- Rear wheel of a cutting carriage; it keeps the carriage straight on its track.
- Track groove: floor 3.97 mm wide, 2.4 mm deep, flanks at 45°.
- Datum: the wheel's fixed pin, 5 mm in diameter. It stands 12 mm above the track's surface, so 14.4 mm above the groove's floor. The fork round it is 8.1 mm wide and leaves 15.2 mm above the pin.
- No side play in the groove is allowed, because it would show in the cut.
- Off the track it rolls on bare plate, with the pin then 14 mm up.
- Load up to 60 N; speed below 1 m/min, with faster moves by hand.
- Slag grains and dust. 2,000 a year.

To run without side play the wheel must sit on both flanks of the groove and never on its floor. I give it 45° edges and a flat tread 4.77 mm wide, which is 0.8 mm wider than the floor. The 28 mm wheel then hangs 0.4 mm above the floor, and fine dust can lie there without lifting it. The same flat tread carries it on bare plate, 14 mm under the pin.

It is 8 mm wide, with 0.05 mm each side in the fork. The bore is 5.03 mm, directly on the pin. At under 1 m/min and 60 N, which is 60 / (5 × 8) = 1.5 MPa on the bore, a ball bearing would add only a place for dust.

Turned from C45 bar in one piece, reamed and blackened, it is cheap to replace.

CAD program (FreeCAD, mm):

```python
"""Guide wheel."""

import FreeCAD as App
import Part
from FreeCAD import Vector

GROOVE_FLOOR = 3.969
GROOVE_RELIEF = 0.4
TREAD = GROOVE_FLOOR + 2 * GROOVE_RELIEF
GUIDE_D = 28
GUIDE_W = 8
BORE_D = 5.03
BORE_EDGE = 0.3

side_r = (GUIDE_D - GUIDE_W + TREAD) / 2
bore_r = BORE_D / 2
top = GUIDE_W / 2

# outlines as (r, z)
outside = [
    (side_r, -top),
    (GUIDE_D / 2, -TREAD / 2),
    (GUIDE_D / 2, TREAD / 2),
    (side_r, top),
]
bore = [
    (bore_r + BORE_EDGE, -top),
    (bore_r, -top + BORE_EDGE),
    (bore_r, top - BORE_EDGE),
    (bore_r + BORE_EDGE, top),
]

# The half section that is revolved about z
points = [Vector(r, 0, z) for r, z in outside + bore[::-1]]
half_section = Part.Face(Part.makePolygon(points + points[:1]))

result = half_section.revolve(Vector(0, 0, 0), Vector(0, 0, 1), 360)
Part.show(result)
```
